Behind a measuring machine's beam runs a 10 mm wide toothed belt, and fingers must be kept out of its front, underside and right end. Take the left pulley's axis and the belt's middle plane as datum; the right wheel's axis is 798 mm to the right. That wheel is an idler, which shifts up to 3 mm either way to tighten the belt. Its pin stands on a bracket whose face is 31.5 mm behind the middle plane, and ends 9.5 mm in front of that plane. The belt stands 13.1 mm above and below the axes.

The left pulley's hub reaches 13.5 mm forward, and the moving carriage's cover passes 22 mm forward. A fixed tray already shields the rear. Its floor's underside is 19.75 mm below the axes, and its upper lip ends 4.5 mm behind the middle plane, 32 mm up. Three M4 nuts are pressed into its floor, 129, 369 and 764 mm right of the left pulley's axis and 29.5 mm behind the middle plane. A clamp on the belt reaches 12.5 mm forward and 29 mm up; a 1 mm blade rises from it in the middle plane, and both travel with the belt. A leg's top stands 20 mm below the axes, out to 84 mm right. The drive's own cover shuts the left end, 30 mm left of the pulley's axis. The guard must come off for belt service. 300 a year.

Between hub and carriage there are only 8.5 mm, so the front wall has to be thin sheet. I laser-cut and bend it from 1.5 mm 5052 aluminium, powder-coated. Its wall leaves 1.25 mm to the hub and 5.75 mm to the carriage's cover.

On top it turns in by a narrow lip that ends 4.5 mm in front of the middle plane. With the tray's lip this makes a 9 mm slot, and the blade has 4 mm on each side.

Below, a floor runs back under the tray and is held there by three M4 screws from beneath. It starts 87 mm right of the left pulley, clear of the leg; the front wall goes on to the left above the leg's top.

The right end is folded shut, and the roof widens there over the idler's pin. The left end stays open, so the guard slides on and off from the right once its screws are out.

The model, in OpenSCAD:

```openscad
// Belt guard. Slides over the X belt from the right; with the tray it leaves a slot for the blade.
//
// The origin is the beam's middle, with x to the right, y to the rear and z up. The left pulley's axis
// lies at x = -389, z = -85, and the belt's middle plane at y = 101.5.

$fn = 96;
eps = 0.01;

BEAM_L = 844;
HOUSING_W = 60;
BELT_OFFSET = 31.5;  // from the bracket's face, where the idler's pin seats, to the belt's middle plane
CLEARANCE_M4 = 4.5;

COVER_T = 1.5;
COVER_R = 2;
LEG_REAR = 110;
X_SHAFT = [-389, -85];  // x and z on the beam
BRACKET_W = 26;
BRACKET_X = (BEAM_L - BRACKET_W) / 2;
X_IDLER_SEAT = LEG_REAR + 23;
X_BELT_Y = X_IDLER_SEAT - BELT_OFFSET;
TRAY_FLOOR = -104;
TRAY_FLOOR_RIGHT = BRACKET_X - BRACKET_W / 2 - 1;
GUARD_EDGE = X_BELT_Y - 9 / 2;  // the slot for the blade
GUARD_Y = 86;
GUARD_ROOF = -53;
GUARD_X = [X_SHAFT[0] - HOUSING_W / 2 + 2, BEAM_L / 2 + 6];
GUARD_FLOOR_X = -302;
GUARD_REACH = 139;
GUARD_SCREWS = [for (x = [-260, -20, 375]) [x, 131, TRAY_FLOOR - COVER_T / 2]];

left = GUARD_X[0];
right = GUARD_X[1];
floor_z = TRAY_FLOOR - COVER_T;

// A box between two values on each axis.
module block(x, y, z) {
    translate([x[0], y[0], z[0]])
        cube([x[1] - x[0], y[1] - y[0], z[1] - z[0]]);
}

function about(size, middle = 0) = [middle - size / 2, middle + size / 2];

// Quarter circle about c, from the leg along u to the leg along v.
function bend(c, u, v, r) =
    let (n = $fn / 4)
    [for (i = [0:n]) c - r * (v * cos(90 * i / n) + u * sin(90 * i / n))];

function reversed(list) = [for (i = [len(list) - 1:-1:0]) list[i]];

// The section of a sheet with one square bend, whose middle runs through the three points.
module strip(points, t, radius) {
    start = points[0];
    corner = points[1];
    end = points[2];
    u = (start - corner) / norm(start - corner);
    v = (end - corner) / norm(end - corner);
    c = corner + (u + v) * (radius + t / 2);
    polygon(concat(
        [start - v * t / 2],
        bend(c, u, v, radius + t),
        [end - u * t / 2, end + u * t / 2],
        reversed(bend(c, u, v, radius)),
        [start + v * t / 2]
    ));
}

// Extrudes a section in y and z to the right, from x[0] to x[1].
module along_x(x) {
    translate([x[0], 0, 0])
        rotate([90, 0, 90])
            linear_extrude(x[1] - x[0])
                children();
}

difference() {
    union() {
        along_x([left, right - 4])
            strip([[GUARD_EDGE, GUARD_ROOF], [GUARD_Y, GUARD_ROOF], [GUARD_Y, floor_z + 5]], COVER_T, COVER_R);

        // over the idler's pin
        block([TRAY_FLOOR_RIGHT + 1, right - 4], [GUARD_EDGE - eps, X_IDLER_SEAT - 2], about(COVER_T, GUARD_ROOF));

        along_x([GUARD_FLOOR_X, right - 4])
            strip([[GUARD_Y, X_SHAFT[1]], [GUARD_Y, floor_z], [GUARD_REACH, floor_z]], COVER_T, COVER_R);

        translate([0, 0, floor_z + 5])
            linear_extrude(GUARD_ROOF - floor_z - 10)
                strip([[BRACKET_X, GUARD_Y], [right, GUARD_Y], [right, X_IDLER_SEAT - 2]], COVER_T, COVER_R);
    }

    for (spot = GUARD_SCREWS)
        translate(spot - [0, 0, COVER_T + eps])
            cylinder(d = CLEARANCE_M4, h = COVER_T + 2 * eps);
}
```
